- Covers the end of a shaft on the outside of a microscope arm, and keeps the crank on that shaft from creeping off.
- Datum: the crank's flat outer face, on the shaft's axis.
- The crank is pressed onto a hexagon 17 mm across flats, whose open end must disappear. Its face is flat to a diameter of 72 mm.
- The shaft ends 0.3 mm below that face and has an M6 thread 15 mm deep.
- A moving tie rod passes the axis no closer than 70 mm.
- No steady load: the press fit carries the torque. Drapes slide over the cap, and it is wiped with disinfectant.
- Wanted: 300 a year.

One turned piece can be both cover and retainer. I make the cap and its M6 stud together in 6061-T6, so that no screw head or tool recess is left outside to catch a drape or hold dirt.

The flange is 60 mm across and 8 mm thick. It hides the hexagon's 19.6 mm corners and stays on the crank's flat face. Since the shaft ends 0.3 mm lower, the flange bears on the crank and not on the shaft, which is what stops the crank from creeping. The rim has a 2.5 mm radius. A 40 mm disc stands 0.8 mm proud in the middle.

The stud reaches 12 mm down. Its first 2 mm are relieved to 4.5 mm, so the flange can seat fully; the other 10 mm are thread. With no flats for a spanner the cap is tightened by its rim, and thread locker keeps it there.

The model, in CadQuery:

```python
"""Crank cap."""

import cadquery as cq

cap = (
    cq.Workplane("XZ")
    .moveTo(0, -12)
    .lineTo(3 - 0.6, -12)
    .lineTo(3, -12 + 0.6)
    .lineTo(3, -2)
    .lineTo(2.25, -2)
    .lineTo(2.25, 0)
    .lineTo(30 - 0.5, 0)
    .lineTo(30, 0.5)
    .lineTo(30, 8 - 2.5)
    .tangentArcPoint((30 - 2.5, 8), relative=False)
    .lineTo(20, 8)
    .lineTo(20, 8.8 - 0.4)
    .lineTo(20 - 0.4, 8.8)
    .lineTo(0, 8.8)
    .close()
    .revolve(360, (0, 0), (0, 1))
)

result = cap
```
